In a robot joint's motor, this part holds the outer ring of a 40 × 52 × 7 mm ball bearing in its seat against 0.5 kN of thrust from the reducer's cam. The bearing stands 0.2 mm proud of the floor of a round recess, 69.5 mm wide and 3.4 mm deep, with four M3 threads on a 60 mm circle round the bearing; a brake lies flat over the recess. The motor's shaft carries a retaining ring 43 mm across that turns inside the part at up to 3000 rpm, and 240 are needed a year.

The recess leaves 3.2 mm between the bearing and the brake, so the part is a flat ring of 3.04 mm S235 with its screw heads sunk. Laser cutting gives the outline, and the countersinks follow in a jig.

It is 69 mm outside. The 48 mm hole overlaps the bearing's outer ring by 2 mm all round and clears the turning retaining ring by 2.5 mm.

Because the bearing stands 0.2 mm proud, the ring touches it before it touches the floor, and the screws nip it. Tightened to 0.6 N m, each M3 gives about 0.6 / (0.2 × 0.003) = 1 kN, so four give 4 kN against the 0.5 kN of thrust. They have to be tightened evenly, or the ring tilts on the bearing.

The 6.7 mm countersinks stay inside the ring's width, and 0.16 mm remains free under the brake. Hot-rolled sheet can be about 0.2 mm over its nominal thickness, though, and a ring of 3.24 mm would lift the brake by 0.04 mm. So the sheet is measured before it is cut, and may be 3.15 mm thick at most.

The part in build123d (millimetres):

```python
"""Shoulder bearing retainer."""

import math
from dataclasses import dataclass
from functools import cache
from build123d import *

UPPER_ARM, FOREARM = 812, 685  # axis to axis; with one wrist offset they make the reach
YAW, LEAN, ELBOW_BEND = -12, 39, 105  # J1 from the plate's length, J2 from upright, J3 from straight
PITCH = {3: 0.5, 4: 0.7, 5: 0.8, 6: 1, 8: 1.25, 10: 1.5, 12: 1.75, 16: 2}
CLEAR = {3: 3.4, 4: 4.5, 5: 5.5, 6: 6.6, 8: 9, 10: 11, 12: 13.5}
HEAD = {3: 5.5, 4: 7, 5: 8.5, 6: 10, 8: 13, 10: 16, 12: 18}  # ISO 4762, class 12.9; set with thread locker, but with a dry nylon patch in the PC-ABS caps, which the liquid cracks
SUNK_HEAD = 2.24  # ISO 10642: head over thread diameter
SEAT_PLAY = 0.08
KEY_BACK = 4
SEAM = 1  # running gap between two links
BAND_STEP = 0.8
HEAD_SINK = 0.3
FOAM_SQUEEZED = 1.4
X = Vector(1, 0, 0)
Z = Vector(0, 0, 1)
FLIP = Rot(180, 0, 0)


def polar(radius, degrees):
    return radius * math.cos(math.radians(degrees)), radius * math.sin(math.radians(degrees))


def frame(origin, z_dir, x_dir):
    return Location(Plane(origin, x_dir=x_dir, z_dir=z_dir))


@dataclass(frozen=True)
class Bolts:
    """A circle of cap screws; their heads bear at the height seat, and their shanks point along way."""

    size: int
    length: float
    circle: float
    count: int
    seat: float
    way: int = -1
    start: float = 0

    @property
    def points(self):
        return [polar(self.circle / 2, self.start + k * 360 / self.count) for k in range(self.count)]

    @property
    def places(self):
        return [Pos(x, y, self.seat) * (FLIP if self.way > 0 else Pos()) for x, y in self.points]

    def thread_depth(self, face):
        """Of a blind hole that starts at the height face: two pitches past the screw's tip."""
        return math.ceil(self.length - abs(face - self.seat) + 2 * PITCH[self.size])


@dataclass(frozen=True)
class Socket:
    """Where two links meet: a spigot in a bore, a key pin that lets it in one way only, radial countersunk screws, and a flush band over their heads.
     The mouth lies on z = 0 and looks along +z.
    Pin, screws"""

    name: str
    outside: float
    bore: float
    depth: float
    spigot_wall: float
    size: int
    length: float
    count: int

    @property
    def step(self):
        return self.outside - 2 * BAND_STEP

    @property
    def angles(self):
        return [(k + 0.5) * 360 / self.count for k in range(self.count)]

    def radial(self, diameter):
        return [Rot(0, 0, a) * Pos(diameter / 2, 0, -self.depth / 2) * Rot(0, 90, 0) for a in self.angles]

    @property
    def places(self):
        return self.radial(self.step - 2 * HEAD_SINK)

    @property
    def key(self):
        return frame((self.step / 2, 0, KEY_BACK - self.depth), X, Z)


BASE_SOCKET = Socket("Base", outside=193, bore=174, depth=20, spigot_wall=10, size=6, length=20, count=24)
ARM_SOCKET = Socket("Arm", outside=170, bore=152, depth=20, spigot_wall=10, size=6, length=20, count=24)
ELBOW_SOCKET = Socket("Elbow", outside=146, bore=128, depth=16, spigot_wall=8, size=5, length=16, count=18)
WRIST_SOCKET = Socket("Wrist", outside=104, bore=90, depth=12, spigot_wall=7, size=4, length=12, count=12)
BALL_BEARING = {25: ("6805", 37), 30: ("6806", 42), 40: ("6808", 52), 50: ("6810", 65)}  # by bore: name, outside
BALL_WIDTH, END_PLATE, PILOT, BOARD, LINER_WALL, SHIM = 7, 7, 2, 2, 0.5, 0.15
SPRING_GAP = 0.8
READER_GAP = 0.7
RETAINER = 3.04
RETAINER_ROOM = 3.2
BRAKE_SINK = 1.5
HEAT_SCREW_Y = 8
HEAT_PAD_SQUEEZED = 1.4
HEAT_GAP = 2.5
BACK_CROWN, BACK_CORNER, BACK_SHOULDER = 2, 0.5, 0.3  # the ribbed back of a housing, in barrel radii
GROOVE_DEPTH = 1.8
CAP_FRONT_ANGLE, CAP_BACK_ANGLE = 35, 40


@dataclass(frozen=True)
class Lead:
    """A lead that is d thick, and its keyed plug: how high that stands over the board when mated, and the pitch of its contacts."""

    d: float
    plug: str
    plug_h: float
    pitch: float


HEAVY_TWIN, LIGHT_TWIN = Lead(3.2, "XT60", 26, 7.2), Lead(2.2, "XT30", 21, 5)  # flat twins of 4 and 1.5 mm2, two side by side in each harness
HEAVY_PHASE, LIGHT_PHASE = Lead(4.5, "Mega-Fit", 23, 5.7), Lead(3.5, "Micro-Fit", 18, 3)  # four cores a phase, of 1.3 and 0.5 mm2


class Joint:
    """One size of joint. Its axis is z: the seam at z = 0, the output below it, the cap on top, the branch toward +x."""

    def __init__(j, name, **sizes):
        j.name = name
        j.__dict__.update(sizes)
        j.radius = j.barrel / 2
        # heights, from the output end up
        j.seal_z = j.lip + 1
        j.bearing_z = j.seal_z + j.seal_w + 1
        j.case_z = j.bearing_z + j.bearing_w
        j.seat_z = j.case_z + j.case_flange
        j.ring_z = j.seat_z + j.ring
        j.boss_z = j.case_z + 1
        j.hub_z = j.boss_z - SHIM
        j.spline_z = j.boss_z + j.cup
        j.tube_seal_z = j.spline_z + 1.5 + j.tube_seal_w
        j.nose_z = j.tube_seal_z + 0.5
        j.motor_z = j.spline_z + j.spline_w
        j.shaft_seal_z = j.motor_z + PILOT + 1
        j.front_z = j.shaft_seal_z + j.shaft_seal_w + 2
        j.spring_z = j.front_z - SPRING_GAP
        j.web_z = j.spring_z - 1
        j.stack_z = j.front_z + BALL_WIDTH + 1 + j.winding
        j.stack_top = j.stack_z + j.stack
        j.can_top = j.stack_top + j.winding + 3.5
        j.plate_top = j.can_top + END_PLATE
        j.brake_z = j.plate_top - BRAKE_SINK
        j.retainer_z = j.brake_z - RETAINER_ROOM
        j.rear_z = j.retainer_z - BALL_WIDTH
        j.brake_top = j.brake_z + j.brake_h
        j.code_z = j.brake_top + 2
        j.reader_z = j.code_z + 3.5 + READER_GAP
        j.reader_top = j.reader_z + 1.6
        j.board_z = j.plate_top + j.pillar
        j.board_top = j.board_z + BOARD
        j.cap_z = j.rim_z + FOAM_SQUEEZED
        # diameters that follow from others
        j.brake_seat, j.flats, j.code_seat = j.rear - 1, j.rear - 4, j.rear - 5
        j.code_d, j.seat_d = j.tube + 22, j.bearing_od + SEAT_PLAY
        j.retainer_d, j.liner_bore, j.board_bore = BALL_BEARING[j.rear][1] + 17, j.tube_bore - 2 * LINER_WALL, j.tube + 8
        # screws
        sink = j.bearing_screw[0] + 0.5
        j.head_room = j.spline_screw[0] + 0.5
        j.bearing_bolts = Bolts(*j.bearing_screw, j.bearing_z + sink, 1)
        j.flange_bolts = Bolts(*j.flange_screw, j.lip, 1)
        j.flex_bolts = Bolts(*j.flex_screw, j.boss_z - j.hub_floor, 1)
        j.spline_bolts = Bolts(*j.spline_screw, j.case_z + j.head_room, 1)
        j.wave_bolts = Bolts(*j.wave_screw, j.spline_z + 0.5, 1)
        j.plate_bolts = Bolts(j.small, j.plate_screw, j.can_circle, 4, j.plate_top, start=-30)
        j.pillar_bolts = Bolts(j.small, 6, j.pillar_circle, 4, j.plate_top, start=45)
        j.board_bolts = Bolts(j.small, 8, j.pillar_circle, 4, j.board_top, start=45)
        j.brake_bolts = Bolts(j.small, j.brake_screw, j.brake_d - 2 * j.small - 1, 3, j.brake_top)
        j.reader_bolts = Bolts(3, 12, j.code_d + 9, 2, j.reader_top, start=90)
        j.retainer_bolts = Bolts(3, 10, BALL_BEARING[j.rear][1] + 8, 4, j.retainer_z + RETAINER, start=15)
        j.case_bore = j.spline_bolts.circle + HEAD[j.spline_bolts.size] + 1.5
        j.case_spigot = j.case_bore + 3.5
        j.flex_pins = [polar(j.flex_bolts.circle / 2, a + 180 / j.flex_bolts.count) for a in (0, 180)]
        # the cap's screws: two beside the branch, two in the corners of the back
        r = j.radius
        j.corner_x = math.sqrt((BACK_CROWN - BACK_CORNER) ** 2 - BACK_SHOULDER**2) * r - (BACK_CROWN - j.back) * r
        front = polar(r - j.boss_inset, CAP_FRONT_ANGLE)
        dx, dy = polar(BACK_CORNER * r - j.boss_inset, CAP_BACK_ANGLE)
        j.cap_points = [(x, side * y) for x, y in (front, (-j.corner_x - dx, BACK_SHOULDER * r + dy)) for side in (1, -1)]
        j.cap_seat = j.cap_screw - 2 * j.small - FOAM_SQUEEZED
        j.cap_thread = 2 * j.small + 2
        j.cap_places = [Pos(x, y, j.cap_z + j.cap_seat) for x, y in j.cap_points]
        j.bolt_sets = {"bearing": j.bearing_bolts, "flange": j.flange_bolts, "flexspline": j.flex_bolts, "spline": j.spline_bolts, "cam": j.wave_bolts,
                       "plate": j.plate_bolts, "brake": j.brake_bolts, "reader": j.reader_bolts, "board": j.board_bolts}
        j.screw_sets = {"cap": j.cap_points, "retainer": j.retainer_bolts.points, **{name: bolts.points for name, bolts in j.bolt_sets.items()}}
        # centres of the grooves in the ribbed back
        rise = [(k - (j.grooves - 1) / 2) * j.groove_pitch for k in range(j.grooves)]
        out = BACK_CROWN * r + j.groove_d / 2 - GROOVE_DEPTH
        j.groove_points = [((BACK_CROWN - j.back) * r - math.sqrt(out**2 - y**2), y) for y in rise]
        # sockets, all on top of the drive board: a row of twin, signals and twin for the hollow shaft, and one for the branch
        j.heavy = j.amps > 10
        j.phase = HEAVY_PHASE if j.heavy else LIGHT_PHASE
        j.axis_plugs, j.branch_plugs = ([(k * j.plug_pitch, side * j.plug_row) for k in (-1, 0, 1)] for side in (-1, 1))
        j.ways = [(k * 0.23 * j.liner_bore, (-0.14 if k else 0.24) * j.liner_bore) for k in (-1, 0, 1)]  # of the three leads in the shaft
        j.ribbon_x, j.encoder_plug = j.tube / 2 + 2, (j.tube / 2 + 15, 0)
        # the leads of motor and brake rise on either side of the board's tongue
        reach = j.board_back - (10 if j.heavy else 8)
        j.motor_plug, j.brake_plug, j.brake_rise = (-reach, 0), (-reach, j.board_tongue - 5), (14 - reach, j.board_tongue + 3)
        j.motor_rises = [(j.rise_x + k * (j.phase.d + 0.5), -j.board_tongue - j.phase.d / 2 - 1) for k in (-1, 0, 1)]
        # the larger drives have a block that leads the heat of switches and motor into the housing's ribbed back
        j.heat_points = [(-math.sqrt((j.can_circle / 2) ** 2 - HEAT_SCREW_Y**2), side * HEAT_SCREW_Y) for side in (1, -1) if j.heavy]
        j.heat_in, j.heat_step_x, j.heat_out = -j.brake_d / 2 - 1.5, 7 - reach, j.wall + GROOVE_DEPTH + HEAT_GAP - j.back * r
        j.heat_top = j.board_z - HEAT_PAD_SQUEEZED


SHOULDER = Joint(
    "Shoulder", barrel=195, wall=5, branch_z=111, back=1.26, back_z=27, rim_z=216, cap_h=24, cap_edge=15, blend=5, socket=BASE_SOCKET,
    grooves=5, groove_pitch=16, groove_d=9.525, boss_inset=9, small=4, cap_screw=20,
    lip=3, collar=168, seal_w=8, bearing_od=184, bearing_id=108, bearing_w=20, rollers=146, case_flange=14, ring=14, throat=157,
    gear=45, ratio=160, rated=790, peak=1147, speed=110, spline_od=155, spline_w=19, pilot=124, teeth_d=114, cup=38,
    boss=72, boss_bore=36, boss_w=9, hub_floor=12, hub_bore=98, clamp_w=14, tube=28, tube_bore=24, tube_seal_w=4,
    stator=130, stack=26, winding=6.5, rim=2.8, stator_bore=94, rotor_bore=72, slots=24, torque=6.6, amps=41,
    can=145, can_circle=138, can_base=25, shaft_bore=29, wave_bore=35, front=50, rear=40, shaft_seal_w=5, waves=6, flex_pin=(4, 20),
    brake_d=120, brake_h=18, brake_torque=10, brake_watts=14, brake_screw=25, plate_screw=16, pillar=30, pillar_circle=132,
    board_d=146, board_back=108, board_tongue=33, plug_row=42, plug_pitch=14, shaft_twin=HEAVY_TWIN, branch_twin=HEAVY_TWIN, notch_angle=210, rise_x=-78,
    bearing_screw=(6, 40, 171, 16), flange_screw=(6, 25, 120, 12), flex_screw=(10, 35, 54, 8),
    spline_screw=(8, 65, 140, 16), wave_screw=(4, 25, 42, 6),
    grams=dict(outer=1290, inner=1130, spline=1050, flexspline=500, wave=740, stack=1100, windings=430, rotor=610, brake=700, armature=190, disc=80))
ELBOW = Joint(
    "Elbow", barrel=158, wall=4.5, branch_z=94, back=1.26, back_z=9, rim_z=190, cap_h=20, cap_edge=13, blend=5, socket=ELBOW_SOCKET,
    grooves=5, groove_pitch=13, groove_d=9.525, boss_inset=7.5, small=4, cap_screw=16,
    lip=2, collar=138, seal_w=6, bearing_od=152, bearing_id=80, bearing_w=15, rollers=118, case_flange=10, ring=11, throat=136,
    gear=40, ratio=120, rated=360, peak=650, speed=150, spline_od=135, spline_w=17, pilot=110, teeth_d=102, cup=34,
    boss=64, boss_bore=32, boss_w=8, hub_floor=10, hub_bore=68, clamp_w=12, tube=20, tube_bore=16.5, tube_seal_w=4,
    stator=115, stack=23, winding=5, rim=2.8, stator_bore=84, rotor_bore=64, slots=24, torque=4, amps=25,
    can=130, can_circle=123, can_base=14, shaft_bore=21, wave_bore=26, front=40, rear=30, shaft_seal_w=4, waves=5, flex_pin=(4, 20),
    brake_d=98, brake_h=18, brake_torque=6, brake_watts=12, brake_screw=25, plate_screw=16, pillar=28, pillar_circle=108,
    board_d=122, board_back=90, board_tongue=33, plug_row=36, plug_pitch=14, shaft_twin=LIGHT_TWIN, branch_twin=HEAVY_TWIN, notch_angle=210, rise_x=-65,
    bearing_screw=(4, 30, 143.5, 16), flange_screw=(6, 20, 96, 12), flex_screw=(10, 30, 50, 8),
    spline_screw=(6, 55, 120, 16), wave_screw=(3, 20, 32, 4),
    grams=dict(outer=720, inner=690, spline=760, flexspline=340, wave=560, stack=750, windings=290, rotor=460, brake=480, armature=130, disc=50))
WRIST = Joint(
    "Wrist", barrel=106, wall=4, branch_z=85, back=1.36, back_z=3, rim_z=146, cap_h=30, cap_edge=9, blend=3, socket=WRIST_SOCKET,
    grooves=4, groove_pitch=10.5, groove_d=6.35, boss_inset=5.5, small=3, cap_screw=25,
    lip=2, collar=88, seal_w=5, bearing_od=100, bearing_id=46, bearing_w=12, rollers=74, case_flange=8, ring=9, throat=86,
    gear=25, ratio=100, rated=87, peak=204, speed=180, spline_od=85, spline_w=10, pilot=67, teeth_d=63.5, cup=24,
    boss=40, boss_bore=20, boss_w=5, hub_floor=8, hub_bore=40, clamp_w=7, tube=16, tube_bore=13, tube_seal_w=3,
    stator=70, stack=18, winding=5, rim=2, stator_bore=51, rotor_bore=40, slots=18, torque=1.25, amps=10,
    can=82, can_circle=76, can_base=14, shaft_bore=17, wave_bore=20, front=30, rear=25, shaft_seal_w=4, waves=4, flex_pin=(3, 16),
    brake_d=68, brake_h=15, brake_torque=2, brake_watts=7, brake_screw=20, plate_screw=12, pillar=28, pillar_circle=76,
    board_d=84, board_back=61, board_tongue=24, plug_row=24, plug_pitch=11, shaft_twin=LIGHT_TWIN, branch_twin=LIGHT_TWIN, notch_angle=205, rise_x=-45,
    bearing_screw=(3, 25, 92, 12), flange_screw=(4, 16, 56, 8), flex_screw=(5, 20, 30, 8),
    spline_screw=(4, 40, 75, 16), wave_screw=(3, 16, 25, 4),
    grams=dict(outer=300, inner=235, spline=210, flexspline=84, wave=126, stack=175, windings=95, rotor=112, brake=200, armature=70, disc=25))


@dataclass(frozen=True)
class Housing:
    """A joint's casting: the barrel of its size, and a branch of that length which ends in that socket."""

    joint: Joint
    socket: Socket
    branch: float

    @property
    def mouth(self):
        return frame((self.branch, 0, self.joint.branch_z), X, Z)


BASE_HOUSING = Housing(SHOULDER, BASE_SOCKET, 124)
SHOULDER_HOUSING = Housing(SHOULDER, ARM_SOCKET, 123)
ELBOW_HOUSING = Housing(ELBOW, ELBOW_SOCKET, 101)
WRIST_HOUSING = Housing(WRIST, WRIST_SOCKET, 67)
ROOT_BRANCH = 100
ROOT_SIDE = frame((ROOT_BRANCH, 0, 0), X, Z)
PLATE_TOP = 118
FOOT_H = 139
TOOL_BODY = 31
TOOL_BOSS = 11
TOOL_FACE = -TOOL_BODY - TOOL_BOSS
STEM_FLANGE = 10
STEM_L = 341.5
BRIDGE_T = 7.94
BAR_H = 40
CUP_H = 44
CUP_HEX_H = 5
WRIST_RISE = PLATE_TOP + FOOT_H + SEAM + SHOULDER.branch_z + polar(UPPER_ARM, LEAN)[0] + polar(FOREARM, LEAN + ELBOW_BEND)[0]
CUP_DROP = WRIST.branch_z + SEAM - TOOL_FACE + STEM_FLANGE + STEM_L + BRIDGE_T + BAR_H + CUP_HEX_H + CUP_H
DECK = Pos(0, 0, CUP_DROP - WRIST_RISE)  # the top of the station's cabinet; the cups reach below it, down to z = 0
ARM = DECK * Rot(0, 0, YAW)
FOOT_MOUTH = ARM * Pos(0, 0, PLATE_TOP + FOOT_H) * Rot(0, 0, -90)
OFF_SEAM = Pos(0, 0, SEAM)
FROM_BRANCH = Rot(0, 0, 180) * FLIP  # a spigot that leaves one mouth and enters another
J1 = FOOT_MOUTH * OFF_SEAM
J2_OUT = J1 * BASE_HOUSING.mouth * OFF_SEAM
J2 = J2_OUT * Rot(0, 0, LEAN)
UPPER_FROM = J2 * SHOULDER_HOUSING.mouth
UPPER_TO = UPPER_FROM * Pos(0, 0, UPPER_ARM - SHOULDER_HOUSING.branch - ELBOW_HOUSING.branch) * FLIP
J3 = UPPER_TO * ELBOW_HOUSING.mouth.inverse()
J3_OUT = J3 * Rot(0, 0, 180 + ELBOW_BEND)
ROOT = J3_OUT * OFF_SEAM.inverse() * ROOT_SIDE.inverse()
FORE_TO = ROOT * Pos(0, 0, FOREARM - WRIST_HOUSING.branch) * FROM_BRANCH
J4 = FORE_TO * WRIST_HOUSING.mouth.inverse()
J4_OUT = J4 * Rot(0, 0, LEAN + ELBOW_BEND - 90)  # holds J5 level
J5 = J4_OUT * OFF_SEAM.inverse() * WRIST_HOUSING.mouth.inverse()
J5_OUT = J5 * Rot(0, 0, 90)
J6 = J5_OUT * OFF_SEAM.inverse() * WRIST_HOUSING.mouth.inverse()
J6_OUT = J6
SHOULDER.frames, SHOULDER.outputs = [J1, J2], [J1, J2_OUT]
ELBOW.frames, ELBOW.outputs = [J3], [J3_OUT]
WRIST.frames, WRIST.outputs = [J4, J5, J6], [J4_OUT, J5_OUT, J6_OUT]


def retainer_outline(j):
    with BuildSketch() as outline:
        Circle(j.retainer_d / 2)
        Circle(BALL_BEARING[j.rear][1] / 2 - 2, mode=Mode.SUBTRACT)
    return outline.sketch


@cache
def make_retainer(j):
    """Clamps the rear bearing's outer ring against the end plate's lip: that bearing takes the cam's thrust both ways."""
    bolts = j.retainer_bolts
    with BuildPart() as retainer:
        extrude(retainer_outline(j), amount=RETAINER)
        with Locations(*on_plane(bolts.points, RETAINER)):
            CounterSinkHole(CLEAR[bolts.size] / 2, SUNK_HEAD * bolts.size / 2, counter_sink_angle=90)
    return retainer.part


def on_plane(points, z=0):
    return [Pos(x, y, z) for x, y in points]


result = make_retainer(SHOULDER)
```
